- This shaft carries a gear and a toothed-belt pulley that together move a robot's sliding leg.
- All positions are along the shaft, from the belt's middle (z = 0).
- Bearings 8 × 16 × 5 mm: z = −22 to −17 and z = 26 to 31. Nothing may rub on their outer rings.
- Pulley: bore 10 mm, z = −16.5 to 9.5, with two M4 set screws at 90 degrees to each other at z = −13.
- Gear: nylon, 16 mm wide, z = 9.5 to 25.5, root circle 36 mm. Its bore may have any shape up to 20 mm across.
- Peak belt pull 460 N at 80 mm of belt a turn, which is 5.9 N m, in both directions.
- Four a year; greased, indoors.

Torque enters through a nylon gear and leaves through a metal pulley, and each needs its own grip. Nylon would creep and slip on a round press fit, so the gear sits on a square, 11 mm across flats, milled on a 15 mm step. The pulley slides on from the other end against that step, and its set screws bear on two flats milled 0.5 mm deep.

The rest is 10 mm, the pulley's bore, with 8 mm journals at both ends. Between bearing centres 48 mm apart, 460 N at the pulley's middle bends the shaft with 5.3 N m: 54 MPa in the 10 mm section, before belt pretension and the gear's smaller side force. Torsion adds 30 MPa. C45 steel has ample strength for both without hardening.

It is turned from bar, so both journals share one axis, then milled. The set screws are the part to watch when the torque reverses.

The part in build123d (millimetres):

```python
"""Pulley shaft."""

from build123d import *

GAP = 0.5  # axial room between pieces that turn past each other
K5 = 0.006
BEARINGS = {  # ISO 15: bore, outside, width
    "608": (8, 22, 7), "684": (4, 9, 4), "F686": (6, 13, 5), "687": (7, 14, 5), "688": (8, 16, 5),
    "6002": (15, 32, 9), "6801": (12, 21, 5), "6802": (15, 24, 5), "6804": (20, 32, 7),
    "6806": (30, 42, 7), "6807": (35, 47, 7), "6810": (50, 65, 7)}
HERRING_FROM = 9.5
HERRING_TO = 25.5
PULLEY_FLANGE = (29, 9.5)
PULLEY_HUB = (18, 16.5)
PULLEY_BORE = 10
GEAR_SQUARE = (15, 11)  # diameter, across the flats


def outline(points, radius=0):
    area = sum(a[0] * b[1] - a[1] * b[0] for a, b in zip(points, [*points[1:], points[0]]))
    with BuildSketch() as s:
        Polygon(*points[::1 if area > 0 else -1], align=None)
        if radius:
            fillet(s.vertices(), radius)
    return s.sketch


def journal(size):
    return BEARINGS[size][0] + K5


def flats(height, z0, z1, angles=(0, 90, 180, 270)):
    """Flats on a shaft, at height from its axis."""
    with Locations(*[Rot(0, 0, a) * Pos(height + 2, 0, (z0 + z1) / 2) for a in angles]):
        Box(4, 12, z1 - z0, mode=Mode.SUBTRACT)


def turned(profile):
    """A body of revolution about z from (diameter, z) corners."""
    revolve(Plane.XZ * outline([(d / 2, z) for d, z in profile]), Axis.Z)


def stepped(steps, inside=0, lead=0.3):
    """The corners of a shaft from (diameter, from, to) steps; the outer edges of steps longer than 2 are broken by lead."""
    points = [(inside, steps[0][1])]
    for k, (d, z0, z1) in enumerate(steps):
        below, above = steps[k - 1][0] if k else 0, steps[k + 1][0] if k + 1 < len(steps) else 0
        broken = z1 - z0 > 2
        points += [(d - 2 * lead, z0), (d, z0 + lead)] if broken and below < d else [(d, z0)]
        points += [(d, z1 - lead), (d - 2 * lead, z1)] if broken and above < d else [(d, z1)]
    return points + [(inside, steps[-1][2])]


PULLEY_BEARING_Z = (-PULLEY_HUB[1] - GAP, HERRING_TO + GAP)
PULLEY_SPINDLE = [(journal("688"), PULLEY_BEARING_Z[0] - BEARINGS["688"][2], PULLEY_BEARING_Z[0]), (PULLEY_BORE, PULLEY_BEARING_Z[0], HERRING_FROM),
                  (GEAR_SQUARE[0], HERRING_FROM, HERRING_TO), (PULLEY_BORE, HERRING_TO, PULLEY_BEARING_Z[1]),
                  (journal("688"), PULLEY_BEARING_Z[1], PULLEY_BEARING_Z[1] + BEARINGS["688"][2])]
SET_SCREW_SPAN, SET_SCREW_FLAT, SET_SCREW_ANGLES = (-PULLEY_HUB[1], -PULLEY_FLANGE[1]), PULLEY_BORE / 2 - 0.5, (0, 90)

with BuildPart() as p:
    turned(stepped(PULLEY_SPINDLE))
    flats(GEAR_SQUARE[1] / 2, HERRING_FROM, HERRING_TO)
    flats(SET_SCREW_FLAT, *SET_SCREW_SPAN, SET_SCREW_ANGLES)

result = p.part
```
